The cleaning roller of a robot vacuum carries four strips, two of rubber and two of bristle, at 90° to each other. This part is the body that holds them.

From the roller's axis:
- Each strip has a T-shaped foot: 4.2 mm wide between radius 7.0 and 8.8, then a neck 2 mm wide. Its free part starts at radius 11.2. The strips are 131.8 mm long and slide in from the end.
- An end cap closes each end. Each has a square spigot, 7.94 mm across and 8 mm long, cemented in; one of them brings the drive.
- Speed 1,100 rpm; torque 0.022 N·m, and 0.12 in a jam.
- It must run true, and stand dust, hair and damp.
- Yearly need: 100,000.

Nothing in the task changes along the roller, so the core can be one profile, extruded in ABS and cut to 132 mm. That leaves the strips 0.1 mm at each end. A moulding of this length would need draft, and the slots would then grip at one end and rattle at the other.

The profile is 22 mm across, which keeps it 0.2 mm inside the free part of the strips. Four T-slots follow the feet with 0.08 mm of play. About 2.1 mm of material above each foot holds the strip in.

The bore is an 8 mm square, so the jam torque passes by shape and not by the cement alone. I turn the slots to the square's corners, which are rounded to 1 mm. Even there 1.7 mm remains between slot and bore.

The model, in FreeCAD:

```python
"""Roller core."""

import FreeCAD as App
import Part
from FreeCAD import Vector

ROLLER_CORE_D = 22
ROLLER_CORE_L = 132
CORE_BORE = 8


def strip_foot(play):
    """The T-shaped foot by which blades and bristle strips slide into the core; it points along +x."""
    return [(11.2, -1 - play), (8.8 + play, -1 - play), (8.8 + play, -2.1 - play), (7 - play, -2.1 - play), (7 - play, 2.1 + play), (8.8 + play, 2.1 + play), (8.8 + play, 1 + play), (11.2, 1 + play)]


origin = Vector(0, 0, 0)
axis = Vector(0, 0, 1)
bottom = -ROLLER_CORE_L / 2

# The cylinder's seam is turned into a slot, so that it leaves no edge on the core
core = Part.makeCylinder(ROLLER_CORE_D / 2, ROLLER_CORE_L, Vector(0, 0, bottom)).rotated(origin, axis, 45)

bore = Part.makeBox(CORE_BORE, CORE_BORE, ROLLER_CORE_L, Vector(-CORE_BORE / 2, -CORE_BORE / 2, bottom))
bore = bore.makeFillet(1, [e for e in bore.Edges if abs(e.Length - ROLLER_CORE_L) < 1e-6])

points = [Vector(x, y, bottom) for x, y in strip_foot(0.08)]
slot = Part.Face(Part.makePolygon(points + points[:1])).extrude(Vector(0, 0, ROLLER_CORE_L))

core = core.cut(bore)
for k in range(4):
    core = core.cut(slot.rotated(origin, axis, 45 + 90 * k))

result = core
Part.show(result)
```
